This is the trunk of a solar vibrating grasshopper toy, 300,000 a year, at the lowest tool cost. Sizes in mm from the middle of the solar panel's underside, x forward, z up.

- Panel: 30 × 18 × 1 board, resin crown at z 2.5, falling over the outer 6 to z 1.1 at the edge. Fitted before the head; hold its rear edge. Solder joints, 1.6 across, 0.6 deep, at x 13.1, y ±5.7.
- Motor: 6 × 12 can along x at z −3.5, front at x 4.3, leads forward. Its weight sweeps radius 2.4, x −8.5 to −12.5.
- Six 0.7 wire legs: upright roots at x 10.3, 5.3, 0.3, y ±4.7, rising 5.2 from thighs at z −5.4; bend radius 1.4; sweeps 17, 150, 158° from ahead.
- Head: a shell from x 15.6. Over 2.4 its hollow narrows from 8 to 6.9 at z 0, its floor rising from z −7.4 to −6.1.

A 50 N pull mustn't free a leg. Expect 60 °C.

Everything hangs on this piece, and the tool must stay simple, so it is one ABS moulding from a two-plate mould that opens up and down. ABS stands 60 °C and takes a press fit.

The trough is open at the top, and the panel closes it. Its half-round cradle has a radius of 3.07 mm: 0.07 mm of glue round the can, and 0.67 mm of air round the weight. A rib stops the motor's front, and a deeper room ahead takes the leads.

A tab laps the panel's rear edge by 1.8 mm. The abdomen is open below at the rear, so that the lower mould half can form the tab's underside. Two cups take the solder joints and centre the panel.

The legs get upright 3 mm bosses with 0.65 mm holes, which grip the wire by interference. A slot below holds each thigh at its sweep and takes glue. The neck is a tapered spigot 2.4 mm long, 0.07 mm smaller all round than the head's hollow.

The part in CadQuery (millimetres):

```python
"""Body."""

import math
import cadquery as cq

DRAFT, SEAT_DRAFT = 1, 0.6  # on walls, and on faces that fit
SLOPE = math.tan(math.radians(DRAFT))
SIDES = (1, -1)  # left, right
LEAD_IN, GLUE_LINE = 0.15, 0.07  # at the mouths of holes and cradle, and round motor and neck
PANEL_L = 30
BOARD_T = 1.0
RESIN_EDGE = 0.1
PAD_X = 13.1
FORE_ROWS = [
    (-0.5, 5.2, 0.6, 2.8, -9.4, 0.5, 0.3),
    (4.0, 5.2, 0.6, 2.8, -9.4, 0.5, 0.3),
    (9.0, 5.2, 0.6, 2.9, -9.2, 0.5, 0.2),
    (13.0, 5.2, 0.6, 3.3, -8.9, 0.6, 0.1),
    (15.2, 5.2, 0.6, 3.3, -8.7, 0.6, 0.0),
    (17.2, 5.0, 0.5, 3.2, -8.0, 0.5, -0.1),
    (18.7, 4.6, 0.2, 3.0, -6.9, 0.4, -0.2),
    (20.0, 4.0, -0.1, 2.5, -5.6, 0.2, -0.2),
    (21.1, 3.1, -0.4, 1.8, -4.2, 0.1, -0.1),
    (21.8, 2.0, -0.7, 0.8, -2.9, 0.0, 0.0),
    (22.2, 0.6, -0.9, -0.4, -1.5, 0.0, 0.0),
]
SKULL_ROWS = [  # the inside of the head
    (14.5, 4.1, 0.6, 2.2, -7.7, 0.6, 0.0),
    (16.9, 3.9, 0.5, 2.1, -6.9, 0.5, -0.1),
    (18.3, 3.6, 0.2, 1.9, -5.9, 0.4, -0.2),
    (19.4, 3.1, -0.1, 1.6, -4.7, 0.2, -0.2),
    (20.4, 2.3, -0.4, 1.0, -3.4, 0.1, -0.1),
]
HEAD_WALL = 1.1
NECK_L = 2.4
NECK_WALL = 1.1
TAIL_Z = -0.6  # the widest line of abdomen and tail
HIND_ROWS = [
    (2.5, 4.2, TAIL_Z, 3.5, -7.6, 0.4, 0.8),
    (-9.5, 4.2, TAIL_Z, 3.5, -7.6, 0.4, 0.8),
    (-13.0, 4.2, TAIL_Z, 3.5, -7.5, 0.4, 0.8),
    (-15.5, 4.0, TAIL_Z, 2.8, -6.4, 0.3, 0.5),
    (-17.4, 3.2, TAIL_Z, 1.9, -4.7, 0.1, 0.3),
    (-18.9, 2.1, TAIL_Z, 0.9, -3.0, 0.0, 0.1),
    (-19.8, 1.2, TAIL_Z, 0.2, -1.8, 0.0, 0.0),
    (-20.1, 0.4, TAIL_Z, -0.3, -1.0, 0.0, 0.0),
]
HEAD_X, TAIL_X = 15.6, -15.6  # the panel lies between these two faces
THORAX_HALF = 4.4
CHEST_STEP = [(-0.3, -6.5), (2.6, -9.7)]  # slant from the abdomen down to the chest
TAB_W, TAB_LEAN, TAB_EDGE = 3.8, 0.8, 0.3  # the tab over the panel's rear edge
TAIL_TAB_X = -13.2
TAIL_TAB_Z = 2.4
WEDGE_Z, WEDGE_RISE = BOARD_T + RESIN_EDGE + 0.05, 0.8
TAIL_CUT = [(-10.0, -8.0), (-11.0, -3.0), (-21.0, -1.5)]  # open end of the abdomen, and the underside of the rails
TAIL_CUT_R, RAIL_EDGE, RAIL_Y = 0.8, 0.3, 2.7
TAIL_POCKET_X, TAIL_POCKET_Z, TAIL_POCKET_R = -18.9, 0.2, 0.6
DIMPLE_AT, DIMPLE_D, DIMPLE_DEPTH, DIMPLE_TILT = (-16.8, 0, 1.95), 1.4, 0.3, 28  # on the tail's back
SHOULDER_X, SHOULDER_Y, SHOULDER_D, SHOULDER_Z, SHOULDER_R, SHOULDER_WALL = PAD_X, 7.7, 4.8, -3.2, 2.1, 1.0
BOSS_X, BOSS_PITCH, BOSS_Y, BOSS_D, BOSS_Z, BOSS_EDGE, BOSS_BLEND = 10.3, 5.0, 4.7, 3.0, -6.8, 0.4, 0.25
GROOVE_X, GROOVE_PITCH, GROOVE_W, GROOVE_DEPTH, GROOVE_R = 6.5, 3.3, 1.4, 0.4, 5.0  # three across the chest
SLOT_X, SLOT_PITCH, SLOT_TOPS, KEEL_W = -8.4, 2.8, (-3.8, -4.5, -5.1), 1.4  # three pairs of slots in the abdomen
SLOT_W, SLOT_H, SLOT_FLARE, SLOT_R = 1.8, 5, 4, 0.4
FLUTE_AT, FLUTE_R, FLUTE_ROUND = (-1.0, -2.3), 5.3, 2.0  # each slot lies in a round flute that dies out on keel and flank
ROOM_W, ROOM_Z, FRONT_WALL = 4.4, -7.5, 1.0  # deeper floor and front wall of the room for the leads
CORNER_R = 0.4  # inside the front wall and the tail
STOP_T, STOP_Z = 1.0, -5.4  # rib ahead of the motor
MOTOR_D, MOTOR_L, MOTOR_X, MOTOR_Z = 6.0, 12.0, -7.7, -3.5
WIRE_D = 0.7
BEND_R = 1.4
THIGH_Z = -5.4
SWEEPS = (17, 150, 158)  # front, middle and rear leg, from straight ahead
SOCKET_D = WIRE_D - 0.05  # the root is pressed into its hole, 3.6 long, and the thigh into a slot that pinches it and is then filled with glue
EYE_D = 5.0
EYE_AT, EYE_YAW, EYE_DIP = (18.7, 3.9, -1.7), 24, 14


def polar(length, angle):
    return cq.Vector(length * math.cos(math.radians(angle)), length * math.sin(math.radians(angle)))


def arch(half, base, crown, full):
    """Control points of the upper or lower half of a skin section, from flank to flank."""
    rise, h = 0.63 + 0.4 * full, crown - base
    side = [(half, base), (half - SLOPE * rise * abs(h), base + rise * h), ((0.51 + 0.35 * full) * half, base + (1.6 - rise / 2) * h)]
    return side + [(-y, z) for y, z in reversed(side)]


def faired(rows, count=24):
    """Rows at even steps, on curves that pass through the given ones without overshooting."""
    steps = [math.hypot(b[0] - a[0], b[1] - a[1]) for a, b in zip(rows, rows[1:])]
    rates = [[(v - u) / h for u, v in zip(a, b)] for a, b, h in zip(rows, rows[1:], steps)]
    slopes = [rates[0], *([2 * p * q / (p + q) if p * q > 0 else 0 for p, q in zip(a, b)] for a, b in zip(rates, rates[1:])), rates[-1]]
    for i in range(count):
        s, k = i * sum(steps) / (count - 1), 0
        while k < len(steps) - 1 and s > steps[k]:
            s, k = s - steps[k], k + 1
        t, h = s / steps[k], steps[k]
        yield [(1 - t) ** 2 * ((1 + 2 * t) * a + t * h * p) + t * t * ((3 - 2 * t) * b + (t - 1) * h * q) for a, b, p, q in zip(rows[k], rows[k + 1], slopes[k], slopes[k + 1])]


def skin(rows):
    """A smooth solid through the rows."""
    sections = []
    for x, half, widest, top, bottom, full_above, full_below in faired(rows):
        upper = arch(half, widest, top, full_above)
        lower = arch(half, widest, bottom, full_below)
        sections.append(cq.Workplane("YZ", origin=(x, 0, 0)).bezier(upper).bezier(lower[::-1]).wire().val())
    return cq.Workplane(obj=cq.Solid.makeLoft(sections))


def eye_plane(side):
    """The flat on a cheek; its y runs down the face."""
    x, y, z = EYE_AT
    out = polar(1, side * (90 - EYE_YAW)) - cq.Vector(0, 0, math.tan(math.radians(EYE_DIP)))
    return cq.Plane(origin=(x, side * y, z), xDir=out.cross(cq.Vector(0, 0, 1)), normal=out)


def leg_place(pair, side):
    return cq.Location((BOSS_X - pair * BOSS_PITCH, side * BOSS_Y, THIGH_Z), (0, 0, 1), side * SWEEPS[pair])


def fore_skin():
    """Head and thorax flow into one another."""
    return skin(FORE_ROWS)


def skull(inset):
    """The inside of the head, flattened behind the eyes; with an inset, the outside and the inside of the neck."""
    room = skin([(x, half - inset, widest, top - inset, bottom + inset, *full) for x, half, widest, top, bottom, *full in SKULL_ROWS])
    for side in SIDES:
        room = room.cut(cq.Workplane(eye_plane(side)).workplane(offset=-HEAD_WALL - inset).circle(2 * EYE_D).extrude(3))
    return room


def seam_plane(lean):
    """The front of the thorax: it leans back for the cavity's draft (1), and forward inside the neck for the core's (-1)."""
    return cq.Plane(origin=(HEAD_X, 0, 0), xDir=(0, 1, 0), normal=(1, 0, -lean * math.tan(math.radians(SEAT_DRAFT))))


def thorax():
    """The skin behind the head, pared down to the flanks of the trough."""
    foot = THORAX_HALF - 12 * SLOPE
    flanks = (
        cq.Workplane("YZ", origin=(HEAD_X, 0, 0))
        .polyline([(-THORAX_HALF, 0), (THORAX_HALF, 0), (foot, -12), (-foot, -12)])
        .close()
        .extrude(-20)
    )
    (x0, z0), (x1, z1) = CHEST_STEP
    step = (
        cq.Workplane("XZ", origin=(0, 6, 0))
        .polyline([(-2, 1), (-2, z1), (x1, z1), (x0, z0), (x0, 1)])
        .close()
        .extrude(12)
    )
    chest = (
        fore_skin()
        .intersect(flanks)
        .cut(cq.Workplane(seam_plane(1)).rect(40, 40).extrude(20))
        .cut(step)
    )
    # Grooves across the chest, running out on the flanks
    for k in range(3):
        x = GROOVE_X + k * GROOVE_PITCH
        floor = min(faired(FORE_ROWS), key=lambda row: abs(row[0] - x))[4] + GROOVE_DEPTH
        groove = (
            cq.Workplane("XZ", origin=(x, 0, floor))
            .polyline([(0, 0), (-GROOVE_W, -2 * GROOVE_DEPTH), (GROOVE_W, -2 * GROOVE_DEPTH)])
            .close()
            .revolve(140, (0, GROOVE_R, 0), (1, GROOVE_R, 0))
            .rotate((0, 0, floor + GROOVE_R), (1, 0, floor + GROOVE_R), -70)
        )
        chest = chest.cut(groove)
    return chest


def neck(inset):
    """The spigot that carries the head; with more inset than the glue line, its hollow."""
    spigot = (
        cq.Workplane("XY", origin=(HEAD_X - FRONT_WALL / 2, 0, -12))
        .box(NECK_L + FRONT_WALL / 2, 12, 12, centered=(False, True, False))
        .intersect(skull(inset))
    )
    if inset > GLUE_LINE:
        spigot = spigot.cut(cq.Workplane(seam_plane(-1)).rect(40, 40).extrude(-20))
    return spigot


def tail_tab_underside():
    """From the wedge's foot on the tail's face to the tab's tip."""
    edge_x = -PANEL_L / 2
    return [(TAIL_X, WEDGE_Z + TAIL_X - edge_x), (edge_x + WEDGE_RISE, WEDGE_Z + WEDGE_RISE), (TAIL_TAB_X, TAIL_TAB_Z)]


def hind_body():
    """Abdomen, rails, tail and tail tab: one skin, notched above for the panel and cut away below for the weight."""
    tab = (
        cq.Workplane("XZ", origin=(0, TAB_W / 2, 0))
        .polyline([*tail_tab_underside(), (TAIL_TAB_X - TAB_LEAN, 5), (TAIL_X, 5)])
        .close()
        .extrude(TAB_W)
    )
    notch = cq.Workplane("XY", origin=(TAIL_X, 0, 0)).box(20, 12, 6, centered=(False, True, False)).cut(tab)
    under = (
        cq.Workplane("XZ", origin=(0, 6, 0))
        .polyline([*TAIL_CUT, (TAIL_CUT[2][0], TAIL_CUT[0][1])])
        .close()
        .extrude(12)
        .edges(cq.selectors.NearestToPointSelector((TAIL_CUT[1][0], 0, TAIL_CUT[1][1])))
        .fillet(TAIL_CUT_R)
    )
    dimple = cq.Solid.makeCone(DIMPLE_D / 2, DIMPLE_D / 2 + 2 * DIMPLE_DEPTH, 3 * DIMPLE_DEPTH)
    return (
        skin(HIND_ROWS)
        .cut(under)
        .edges()
        .filter(lambda e: e.geomType() != "LINE" and e.Center().x < TAIL_CUT[0][0] and e.Center().z < TAIL_CUT[2][1])
        .fillet(RAIL_EDGE)
        .cut(notch)
        .edges(cq.selectors.NearestToPointSelector((TAIL_TAB_X, 0, 4)))
        .fillet(TAB_EDGE)
        .cut(dimple.moved(cq.Location(DIMPLE_AT, (0, 1, 0), -DIMPLE_TILT)))
    )


def cradle_section():
    """The inside of the trough: a half round with drafted flanks, and a lead-in at the rim."""
    r = MOTOR_D / 2 + GLUE_LINE
    lip = polar(r, -DRAFT) + cq.Vector(0, MOTOR_Z)
    flank = (lip.x - lip.y * SLOPE, -2 * LEAD_IN)
    rim = (flank[0] + LEAD_IN, 0)
    return (
        cq.Workplane("YZ", origin=(TAIL_X, 0, 0))
        .moveTo(-lip.x, lip.y)
        .threePointArc((0, MOTOR_Z - r), (lip.x, lip.y))
        .lineTo(*flank)
        .lineTo(*rim)
        .lineTo(-rim[0], rim[1])
        .lineTo(-flank[0], flank[1])
        .close()
    )


def trough():
    """The motor's cradle, which runs on between the rails, and the deeper room ahead of it."""
    stop_x, wall_x = MOTOR_X + MOTOR_L, HEAD_X - FRONT_WALL
    lead_room = (
        cq.Workplane("YZ", origin=(stop_x + STOP_T, 0, ROOM_Z + (ROOM_W + 1) / 2))
        .slot2D(ROOM_W + 1, ROOM_W, 90)
        .extrude(HEAD_X - stop_x - STOP_T)
    )
    stop = cq.Workplane("XY", origin=(stop_x, 0, STOP_Z - 3)).box(STOP_T, 8, 3, centered=(False, True, False))
    # The front wall, on which the panel's edge lies
    wall = (
        cq.Workplane("XZ", origin=(0, 5, 0))
        .polyline([(wall_x, 0), (wall_x + 2, 0), (wall_x + 2, ROOM_Z - 1), (wall_x + (ROOM_Z - 1) * SLOPE, ROOM_Z - 1)])
        .close()
        .extrude(10)
    )
    room = (
        cradle_section()
        .extrude(HEAD_X - TAIL_X)
        .union(lead_room)
        .cut(stop)
        .cut(wall)
        .faces(">X")
        .edges("not >Z")
        .fillet(CORNER_R)
    )
    # Behind the weight the rails turn in with the tail, and so keep their wall
    for side in SIDES:
        rail = (
            cq.Workplane("XY")
            .polyline([(TAIL_X, side * RAIL_Y), (TAIL_TAB_X, side * (MOTOR_D / 2 + 2 * LEAD_IN)), (TAIL_X, side * MOTOR_D)])
            .close()
            .extrude(-MOTOR_D)
        )
        room = room.cut(rail)
    return room


def shoulders(inset):
    """The two cups behind the head, which carry the panel's front corners; with an inset, their hollow, which takes the solder joints and their glue."""
    return (
        cq.Workplane("XY", origin=(SHOULDER_X, 0, 0))
        .slot2D(2 * (SHOULDER_Y - inset), SHOULDER_D - 2 * inset, 90)
        .extrude(SHOULDER_Z + inset, taper=DRAFT)
        .edges("<Z")
        .fillet(SHOULDER_R - inset)
        .cut(cq.Workplane("XY", origin=(SHOULDER_X, 0, 0)).box(SHOULDER_D + 1, TAB_W + 1, 10))
    )


def with_bosses(hull, pairs):
    """The hull with those pairs of leg bosses, blended into its flanks."""
    ribs = (
        cq.Workplane("XY")
        .pushPoints([(BOSS_X - pair * BOSS_PITCH, 0) for pair in pairs])
        .slot2D(2 * BOSS_Y + BOSS_D, BOSS_D, 90)
        .extrude(BOSS_Z, taper=DRAFT)
        .edges("<Z")
        .fillet(BOSS_EDGE)
    )
    old_edges = cq.Compound.makeCompound(hull.edges().vals() + ribs.edges().vals())

    def is_joint(edge):
        """Whether the edge arose where a boss meets the hull, below the rim."""
        middle = edge.positionAt(0.5)
        return middle.z < -BOSS_BLEND / 2 and old_edges.distance(cq.Vertex.makeVertex(*middle.toTuple())) > 1e-3

    return hull.union(ribs).edges().filter(is_joint).fillet(BOSS_BLEND)


def tail_pocket():
    """The tail is hollow from below."""
    return (
        cq.Workplane("XY", origin=(0, 0, TAIL_POCKET_Z))
        .polyline([(TAIL_X, TAB_W / 2), (TAIL_POCKET_X, 0), (TAIL_X, -TAB_W / 2)])
        .close()
        .extrude(-4)
        .edges("|Z and <X")
        .fillet(TAIL_POCKET_R)
        .faces(">Z")
        .edges("not >X")
        .fillet(CORNER_R)
    )


def belly_slots():
    slot = cq.Sketch().trapezoid(SLOT_W, SLOT_H, 90 - SLOT_FLARE).vertices(">Y").fillet(SLOT_R)
    places = [cq.Location((SLOT_X + k * SLOT_PITCH, top - SLOT_H / 2, 0)) for k, top in enumerate(SLOT_TOPS)]
    return (
        cq.Workplane("XZ", origin=(0, -KEEL_W / 2, 0))
        .placeSketch(*[slot.moved(place) for place in places])
        .extrude(4)
        .mirror("XZ", union=True)
    )


def belly_flutes(side):
    y, z = FLUTE_AT
    half = SLOT_PITCH / 2 - 0.1
    outer = side * (FLUTE_R + FLUTE_ROUND)
    brink = outer - side * math.sqrt(FLUTE_ROUND**2 - half**2)
    flutes = cq.Workplane("XY", origin=(0, side * y, z))
    for k in range(len(SLOT_TOPS)):
        x = SLOT_X + k * SLOT_PITCH
        flutes = (
            flutes.moveTo(x - half, outer)
            .lineTo(x - half, brink)
            .threePointArc((x, side * FLUTE_R), (x + half, brink))
            .lineTo(x + half, outer)
            .close()
        )
    return flutes.revolve(120, (0, 0, 0), (-side, 0, 0))


def leg_socket():
    """An upright hole that grips the leg's root, and a slot that grips its thigh: its roof is the leg's stop, and its cheeks set the sweep."""
    r, top = SOCKET_D / 2, BEND_R + LEAD_IN
    roof = (
        cq.Workplane("XY", origin=(r, 0, WIRE_D / 2))
        .box(BOSS_D - r, 2 * WIRE_D, 2 * top - WIRE_D / 2, centered=(False, True, False))
        .edges("<X and <Z")
        .fillet(BEND_R - WIRE_D / 2)
    )
    root = cq.Workplane("XY", origin=(0, 0, top)).circle(r).extrude(-THIGH_Z - top)
    mouth = cq.Solid.makeCone(r + 2 * LEAD_IN, r, 4 * LEAD_IN, pnt=cq.Vector(0, 0, BOSS_Z - THIGH_Z - 2 * LEAD_IN))
    return (
        cq.Workplane("XY", origin=(BOSS_D / 2 - r, 0, top))
        .slot2D(BOSS_D, SOCKET_D)
        .extrude(-top - 2.5, taper=-SEAT_DRAFT)
        .cut(roof)
        .union(root)
        .union(cq.Workplane(obj=mouth))
    )


def make_body():
    body = (
        with_bosses(thorax(), (0, 1))
        .union(with_bosses(hind_body(), (2,)))
        .union(shoulders(0))
        .union(neck(GLUE_LINE))
    )
    for hollow in (trough(), neck(GLUE_LINE + NECK_WALL), shoulders(SHOULDER_WALL), tail_pocket(), belly_slots(), *map(belly_flutes, SIDES)):
        body = body.cut(hollow)
    socket = leg_socket().val()
    for pair in range(3):
        for side in SIDES:
            body = body.cut(cq.Workplane(obj=socket.moved(leg_place(pair, side))))
    return body


result = make_body()
```
